An inductive switch watches each jaw of a pneumatic gripper from above. It needs a small mount on the housing that lets its height be set and locked.

Datum: the edge where the housing's upright end face meets its horizontal shoulder; x out from the face, z up from the shoulder.
- Switch: M8 x 1, upright, axis at x 8.5, y 0. It continues down through an 8.5 mm hole in the shoulder, and its own nut locks it from above.
- Housing threads: two M3 in the end face at y ±7.5, z 8.5, threaded 5.5 mm deep, for screws M3 x 16.
- Room: 39 mm wide, 19 mm high, 26 mm out.
- Load: the switch's weight and the pull of its cable.
- 800 a year.

A solid block does everything here: 24 mm wide, 15 mm high and 16.5 mm deep. The M8 x 1 thread runs through its full height, so the switch can be set anywhere and the nut has a flat top to lock against.

The two M3 screws pass on either side of the switch. Between their 3.4 mm holes and the thread 7.5 - 1.7 - 4 = 1.8 mm of wall remains. Counterbores 5 mm deep sink the heads, and a 16 mm screw then reaches 4.5 mm into the housing, short of the thread's 5.5 mm.

The load is slight, so 6061-T6 is ample. The block is milled from its outer face, faced to length, tapped and anodised. Its upper corners are rounded R3.

The model, in build123d:

```python
"""Switch holder. The origin lies in the edge where it meets the housing's end face and shoulder."""

from build123d import *

M8_FINE = (8, 1, 7)
GUIDE_H = 35
BLOCK_L = 100
HOLDER_L, HOLDER_W, HOLDER_H, HOLDER_R, HOLDER_EDGE = 16.5, 24, 15, 3, 1
HOLDER_X = BLOCK_L / 2 - 1
HOLDER_SCREW_Y, HOLDER_SCREW_Z, HOLDER_BORE_D = 7.5, 43.5, 6
HOLDER_HOLE = 3.4
HOLDER_BORE = 5
SWITCH_X = 57.5
UP = (0, 0, 1)
UNDER = (Align.CENTER, Align.CENTER, Align.MAX)


def hole(mouths, out, d, depth, lead=0.0, point=False):
    """Holes in a face that looks along out, with a chamfer at the mouth or a drill's point at the end."""
    with Locations(*[Plane(mouth, z_dir=out) for mouth in mouths]):
        Cylinder(d / 2, depth, align=UNDER, mode=Mode.SUBTRACT)
        if lead:
            Cone(d / 2, d / 2 + lead, lead, align=UNDER, mode=Mode.SUBTRACT)
        if point:
            with Locations((0, 0, -depth)):
                Cone(0, d / 2, 0.3 * d, align=UNDER, mode=Mode.SUBTRACT)


def rounded(corners):
    """A sketch through corners (x, y, radius)."""
    with BuildSketch() as outline:
        Polygon(*[c[:2] for c in corners], align=None)
        for x, y, r in corners:
            if r:
                fillet(outline.vertices().sort_by_distance((x, y, 0))[0], r)
    return outline.sketch


def holder_outline():
    return [(HOLDER_W / 2, 0, 0), (HOLDER_W / 2, HOLDER_H, HOLDER_R), (-HOLDER_W / 2, HOLDER_H, HOLDER_R), (-HOLDER_W / 2, 0, 0)]


switch, screws = SWITCH_X - HOLDER_X, [(HOLDER_L, y, HOLDER_SCREW_Z - GUIDE_H) for y in (-HOLDER_SCREW_Y, HOLDER_SCREW_Y)]
with BuildPart() as holder:
    extrude(Plane.YZ * rounded(holder_outline()), HOLDER_L)
    chamfer([e for e in holder.faces().sort_by(Axis.X)[-1].edges() if e.center().Z > 1], HOLDER_EDGE)
    hole([(switch, 0, HOLDER_H)], UP, M8_FINE[0], HOLDER_H)
    hole(screws, (1, 0, 0), HOLDER_HOLE, HOLDER_L)
    hole(screws, (1, 0, 0), HOLDER_BORE_D, HOLDER_BORE)

result = holder.part
```
